The last gear of a vacuum robot's brush drive turns the roller at 1,100 rpm with 0.05 N m, and 0.3 N m in a jam, and must let the roller be pulled out lengthwise for cleaning. Outward from the brush frame's face, a sealed ball bearing (12 x 18 x 4 mm) sits at 0.15 to 4.15 mm, the driving gear (module 0.6, 40 teeth, shift -0.3, 19.8 mm away) at 7.6 to 12.6 mm, the lid's face at 13 mm, and a bronze bush of 4 mm bore at 13 to 17 mm; the roller ends in a 6.15 mm square that reaches in to 5 mm. Hair and dust are all around the frame, and the yearly quantity is 200,000.

The 19.8 mm centre distance calls for 26 teeth of module 0.6. In a jam they carry 0.3 / 0.0078 = 38 N, which over 5 mm of width is about 32 MPa at the root. Acetal stands that for the short time a jam lasts, and lets me mould teeth, hub, socket and spigot as one piece.

The hub is 12.04 mm across and is pressed into the bearing up to a shoulder 13.5 mm wide, which touches only the inner ring. On the other side a 3.9 mm spigot runs in the bush, so the gear is held on both sides of its teeth.

The roller's square slips into a 6.3 mm socket with rounded corners. Hub and square overlap by about 4 mm once their chamfers are taken off, and pulling the roller lengthwise frees it. At the socket's corners 1.8 mm of wall is left under the bearing. The gate is in the middle of the spigot's end, so that the teeth fill evenly.

The model, in build123d:

```python
"""Roller drive gear. Its hub runs in a sealed ball bearing and takes the roller's square.
z runs outward from the inner face of the teeth, which lies 7.6 outward from the brush frame's face."""

import math
from build123d import *

DRAFT = 0.5
SHIFT = 0.3  # profile shift: plus on pinions, minus on wheels
GEAR_FOOT = 2.2
GEAR_GAP = 0.4
ROLLER_MODULE, ROLLER_TEETH = 0.6, (11, 44, 14, 40, 26)  # pinion, double gear, idler, drive gear
ROLLER_GEAR_WIDE = 5
HUB_BEARING = (12, 18, 4)  # 6701, at the driven end


def polar(r, angle, at=(0, 0)):
    return at[0] + r * math.cos(math.radians(angle)), at[1] + r * math.sin(math.radians(angle))


def disc(r, *places):
    with BuildSketch() as sketch:
        with Locations(*(places or [(0, 0)])):
            Circle(r)
    return sketch.sketch


def rect(x0, x1, y0, y1, r=0):
    with BuildSketch() as sketch:
        with Locations(((x0 + x1) / 2, (y0 + y1) / 2)):
            Rectangle(abs(x1 - x0), abs(y1 - y0))
        if r:
            fillet(sketch.vertices(), r)
    return sketch.sketch


def plate(long, wide, r=0, at=(0, 0)):
    return rect(at[0] - long / 2, at[0] + long / 2, at[1] - wide / 2, at[1] + wide / 2, r)


def poly(*corners, r=0):
    """A closed outline. A corner [x, y] in a list is a point on an arc between its neighbours."""
    spots = [Vector(*corner) for corner in corners]
    edges = []
    for k, (here, after) in enumerate(zip(corners, corners[1:] + corners[:1])):
        if isinstance(here, list):
            edges.append(Edge.make_three_point_arc(spots[k - 1], spots[k], spots[(k + 1) % len(spots)]))
        elif not isinstance(after, list):
            edges.append(Edge.make_line(here, after))
    face = Face(Wire(edges))
    face = face if face.normal_at().Z > 0 else -face
    return Sketch([face.fillet_2d(r, face.vertices()) if r else face])


def teeth(module, count, shift=0.0):
    """Involute spur teeth of 20 degrees, thinned for backlash; one tooth points along x."""
    pressure = math.radians(20)
    pitch = module * count / 2
    base, tip, root = pitch * math.cos(pressure), pitch + module * (1 + shift - max(shift, 0) / 3), pitch - module * (1.25 - shift)
    involute = lambda angle: math.tan(angle) - angle
    half = lambda r: math.degrees((math.pi / 2 + 2 * shift * math.tan(pressure) - 0.2) / count + involute(pressure) - involute(math.acos(min(base / r, 1))))
    foot = base if base > root + 0.1 else root
    mid, corners = (foot + tip) / 2, []
    for k in range(count):
        flank = lambda way: [polar(r, 360 * k / count + way * half(r)) for r in (root, foot, mid, tip)]
        rising, falling = flank(-1), flank(1)
        corners += [*rising[foot == root:2], list(rising[2]), rising[3], falling[3], list(falling[2]), *falling[foot == root:2][::-1]]
    return poly(*corners)


def drafted(sketch, z0, z1, draft=DRAFT, on=Plane.XY):
    """The sketch as it is at z0, carried to z1 and narrowing by the draft on its way."""
    solids = []
    for face in sketch.faces():
        solid = Solid.extrude(face.moved(Pos(0, 0, z0)), (0, 0, z1 - z0))
        if draft and abs(z1 - z0) > 3:
            solid = solid.draft([wall for wall in solid.faces() if abs(wall.normal_at().Z) < 0.01], Plane((0, 0, z0), z_dir=(0, 0, z1 - z0)), draft)
        solids.append(on.location * solid if isinstance(on, Plane) else on * solid)
    return solids[0] if len(solids) == 1 else Compound(solids)


def each(sketches, *sizes):
    return [solid for sketch in (sketches if isinstance(sketches, list) else [sketches]) for solid in drafted(sketch, *sizes).solids()]


def pad(sketches, z0, z1, draft=DRAFT, on=Plane.XY):
    add(each(sketches, z0, z1, draft, on))


def pocket(sketches, z0, z1, draft=DRAFT, on=Plane.XY):
    """Cuts from the mouth at z0 to the bottom at z1."""
    add(each(sketches, z0, z1, draft, on), mode=Mode.SUBTRACT)


hub = GEAR_FOOT + ROLLER_GEAR_WIDE + GEAR_GAP
shoulder = HUB_BEARING[2] + 0.15 - hub
with BuildPart() as gear:
    pad(teeth(ROLLER_MODULE, ROLLER_TEETH[4], SHIFT), 0, ROLLER_GEAR_WIDE, 0)
    pad(disc(6.8), 0, shoulder)
    pad(disc(HUB_BEARING[0] / 2 + 0.02), shoulder, 0.2 - hub, 0)
    pad(disc(1.96), ROLLER_GEAR_WIDE, ROLLER_GEAR_WIDE + 4.1, 0)
    pocket(plate(6.3, 6.3, 0.6), 0.2 - hub, ROLLER_GEAR_WIDE - 2.5)
    chamfer(gear.edges().group_by(Axis.Z)[0] + gear.edges().group_by(Axis.Z)[-1], 0.4)

result = gear.part
```
